Design the pin between a push rod and the roller arm that it swings, inside the fork of a pallet truck.

Datum: the joint's middle, measured along the pin.
- The arm has two horns, each 12 mm thick, with inner faces at ±32 mm and 20 mm bores.
- Between them the rod's end turns on two greased bushes of 20 mm bore, which carry from 10 to 31.5 mm on each side.
- Thrust is 21 kN, and 32 kN under a load that sits well off centre. The joint turns slowly, under full load.
- Side plates stand outside the horns, with inner faces at ±50 mm. The pin goes in past their edges, where a shallow notch of 13 mm radius about its axis leaves room.
- The pin must be removable with hand tools.
- 600 a year.

Bending governs. Half the thrust acts at the middle of a bush, about 17 mm from the middle of its horn. At 32 kN that is 276 N m, or 354 MPa in a 20 mm pin. Ordinary structural steel would be at its yield point, so the pin is 42CrMo4, turned, hardened and ground to 19.95 mm. The hard surface also suits the bushes.

A head holds one end and a circlip the other. The head is 25 mm across, to pass the notch of 13 mm radius, and 3 mm high.

Under the head the pin is 93 mm long for a grip of 88 mm. Its end thus stands 5 mm beyond the horn and 1 mm short of the side plate. The circlip's groove, 19 mm in diameter, begins 0.8 mm outside the horn, since welded horns are never exactly spaced.

The part in build123d (millimetres):

```python
"""Rod pin, along z: z = 0 is the underside of its head, and the joint's middle lies at z = -44."""

import math
from build123d import *

def sin(a): return math.sin(math.radians(a))


def tan(a): return math.tan(math.radians(a))


PLAY = 0.05  # off the shaft, in running fits and on spigots
END_PLAY = 0.8  # between a welded lug and a circlip
LEAD = 0.5  # lead-in chamfer
HORN_GAP = 64
HORN_T = 12
HORN_GRIP = HORN_GAP + 2 * HORN_T
PIN_D = 20
PIN_HEAD = 3
PIN_END = 4
CIRCLIPS = {16: (15.2, 1, 3.7, 2.2, 1.7, 3.3), 20: (19, 1.2, 4, 2.6, 2, 3.6), 35: (33, 1.5, 5.6, 3.9, 2.5, 5)}  # DIN 471: groove, thickness, lug, width, hole, gap


def outline(*corners):
    """A face from its corners (x, y), or (x, y, r) where the corner is rounded."""
    points = [Vector(c[0], c[1]) for c in corners]
    runs = []
    for k, (corner, here) in enumerate(zip(corners, points)):
        back, on = (points[k - 1] - here).normalized(), (points[(k + 1) % len(points)] - here).normalized()
        r, half = corner[2] if len(corner) > 2 else 0, back.get_angle(on) / 2
        runs.append([here + back * (r / tan(half)), here + (back + on).normalized() * (r / sin(half) - r), here + on * (r / tan(half))] if r else [here])
    edges = []
    for run, after in zip(runs, runs[1:] + runs[:1]):
        if len(run) == 3:
            edges.append(Edge.make_three_point_arc(*run))
        if (after[0] - run[-1]).length > 1e-6:
            edges.append(Edge.make_line(run[-1], after[0]))
    face = Face(Wire(edges))
    return face if face.normal_at().Z > 0 else -face


def turned(*corners):
    """A round piece from its half section: corners (diameter, z), or (diameter, z, chamfer)."""
    points, cut = [Vector(c[0] / 2, c[1]) for c in corners], []
    for k, (corner, here) in enumerate(zip(corners, points)):
        beside = (points[k - 1], points[(k + 1) % len(points)])
        cut += [here + (p - here).normalized() * corner[2] for p in beside] if len(corner) > 2 else [here]
    with BuildPart() as piece:
        with BuildSketch(Plane.XZ):
            add(outline(*[(p.X, p.Y) for p in cut]))
        revolve(axis=Axis.Z)
    return piece.part


def groove_of(d, z, way):
    """Corners of a DIN 471 groove that begins at z."""
    groove, width = CIRCLIPS[d][0], CIRCLIPS[d][1] + 0.1
    return [(d - PLAY, z), (groove, z), (groove, z + way * width), (d - PLAY, z + way * width)]


d = PIN_D
grip = HORN_GRIP

end = -grip - PIN_END - 1

result = turned((0, PIN_HEAD), (d + 5, PIN_HEAD, LEAD), (d + 5, 0), (d - PLAY, 0), *groove_of(d, -grip - END_PLAY, -1), (d - PLAY, end, 1), (0, end))
```
